On a robot's elbow, an air valve and the clamp of the tool hoses share one support. Datum: the first of two spacers on the elbow's flat boss, with x along the forearm.

- Spacers: 14 mm across, 15 mm high, over M6 threads at (0, 0) and (19, 0).
- Valve: centred at (5, 35), foot 27 x 56 mm, two M3 screws at y = 15 and 55.
- Hose clamp: centred at (99, 35), foot 14 x 46 mm, two M4 screws at y = 17 and 53.
- A 9 mm bundle of hose and leads rises from the boss at (−14, −17) and needs a free way.
- Leads and plugs lie in the space under the support.
- The moving hoses pull on the clamp with up to 50 N.
- Dusty hall, some splashing. 200 a year.

Everything sits at one height, so a flat plate does the job: S235, laser-cut, tapped and zinc plated against splashes.

The outline follows what it carries. It is 72 mm wide at the valve and spacers, then narrows to 54 mm toward the clamp, which is enough for the clamp's 46 mm foot. The edge stays at y = −9 mm, so the bundle rises past the corner untouched.

The clamp hangs 80 mm beyond the second spacer. A pull of 50 N gives 4 N m there. Even the narrow 54 x 5 mm section, with a modulus of 225 mm³, sees only 18 MPa.

The 5 mm thickness also gives the M3 and M4 screws enough thread. They are tapped straight into the plate, so no nuts have to be held in the 15 mm space below, among the leads. The two M6 holes are plain, as those screws go on through the spacers into the boss.

CAD program (build123d, mm):

```python
"""Valve plate. The brief's datum, the first spacer, lies at x = 1, y = -35 here; the plate's underside is z = 0."""

import math
from typing import NamedTuple
from build123d import *

PORT_D = 9.73
PITCH = {PORT_D: 0.907, 3: 0.5, 4: 0.7, 5: 0.8, 6: 1, 8: 1.25, 10: 1.5, 12: 1.75, 16: 2, 32: 1.5}
CLEARANCE = {3: 3.4, 4: 4.5, 5: 5.5, 6: 6.6, 8: 9, 10: 11, 12: 13.5, 16: 17.5}
UP, DOWN = (Align.CENTER, Align.CENTER, Align.MIN), (Align.CENTER, Align.CENTER, Align.MAX)
WAYS = {"+X": (1, 0, 0), "-X": (-1, 0, 0), "+Y": (0, 1, 0), "-Y": (0, -1, 0), "+Z": (0, 0, 1), "-Z": (0, 0, -1)}


class Bolts(NamedTuple):
    """A pattern of socket cap screws, class 12.9, set with medium threadlocker: places, thread, length, thickness under the head, depth of the counterbore."""
    at: list
    m: int
    length: int
    grip: float
    sunk: float = 0


class Holes(NamedTuple):
    """Holes into the face `on`; kind is drill, tap or ream."""
    on: Plane
    at: list
    d: float
    depth: float
    kind: str = "drill"
    through: bool = False
    head: float = 0
    sunk: float = 0

    @property
    def drilled(self):
        return self.depth + (0 if self.through or self.kind == "drill" else 3 * PITCH[self.d] if self.kind == "tap" else 1)

    @property
    def core(self):
        return {"drill": self.d, "ream": round(self.d - 0.2, 1), "tap": self.d - PITCH.get(self.d, 0)}[self.kind]


def facing(way, x=0, y=0, z=0):
    return Plane((x, y, z), x_dir=(0, 1, 0) if way[1] == "X" else (1, 0, 0), z_dir=WAYS[way])


def tapped(on, bolts, through=0):
    return Holes(on, bolts.at, bolts.m, through or math.ceil(bolts.length - bolts.grip + 1.5 * PITCH[bolts.m]), "tap", bool(through))


def cut_holes(patterns):
    for h in patterns:
        with Locations(h.on), Locations(*h.at):
            lift = 0.2 * h.through
            with Locations((0, 0, 0.2)):
                Cylinder(h.d / 2, h.depth + 0.2 + lift, align=DOWN, mode=Mode.SUBTRACT)
            if h.drilled > h.depth:
                Cylinder(h.core / 2, h.drilled, align=DOWN, mode=Mode.SUBTRACT)
            if h.sunk:
                with Locations((0, 0, -h.sunk)):
                    Cylinder(h.head / 2, h.sunk + 0.2, align=UP, mode=Mode.SUBTRACT)


def outline(points):
    """A polygon of (x, y) or (x, y, corner radius), facing +z."""
    if sum(a[0] * b[1] - b[0] * a[1] for a, b in zip(points, [*points[1:], points[0]])) < 0:
        points = points[::-1]
    with BuildSketch(mode=Mode.PRIVATE) as sketch:
        Polygon(*[p[:2] for p in points], align=None)
        for p in points:
            if len(p) > 2:
                fillet(sketch.vertices().sort_by_distance((*p[:2], 0))[0], p[2])
    return sketch.sketch


def raised(sketch, on, height, taper=0, mode=Mode.ADD):
    """Extrudes a sketch from a plane; a taper narrows it as it goes."""
    face = on * sketch.face()
    return extrude(face if height > 0 else -face, abs(height), taper=taper, mode=mode)


HOSE_HOLDER_BOLTS = Bolts([(0, -18), (0, 18)], 4, 12, 7)
VALVE_SPACER_H, VALVE_PLATE_T = 15, 5
VALVE_PLATE_BOLTS = Bolts([(1, -35), (20, -35)], 6, 30, VALVE_SPACER_H + VALVE_PLATE_T)


def pierced(sketch, *holes):
    """A flat outline with round holes, given as (places, diameter)."""
    with BuildSketch(mode=Mode.PRIVATE) as flat:
        add(sketch)
        for places, d in holes:
            with Locations(*places):
                Circle(d / 2, mode=Mode.SUBTRACT)
    return flat.sketch


VALVE_X, HOSE_HOLDER_X = 6, 100
VALVE_BOLTS = Bolts([(0, -20), (0, 20)], 3, 25, 18)
VALVE_PLATE_HOLES = [tapped(facing("+Z", VALVE_X, 0, VALVE_PLATE_T), VALVE_BOLTS, VALVE_PLATE_T), tapped(facing("+Z", HOSE_HOLDER_X, 0, VALVE_PLATE_T), HOSE_HOLDER_BOLTS, VALVE_PLATE_T)]


def valve_plate_flat():
    return pierced(outline([(VALVE_X - 15, -44, 6), (28, -44, 6), (48, -26, 10), (HOSE_HOLDER_X + 10, -26, 6), (HOSE_HOLDER_X + 10, 28, 6), (VALVE_X - 15, 28, 6)]), (VALVE_PLATE_BOLTS.at, CLEARANCE[VALVE_PLATE_BOLTS.m]))


sketch = valve_plate_flat()
t = VALVE_PLATE_T
holes = VALVE_PLATE_HOLES

with BuildPart() as piece:
    raised(sketch, Plane.XY, t)
    cut_holes(holes)

result = piece.part
```
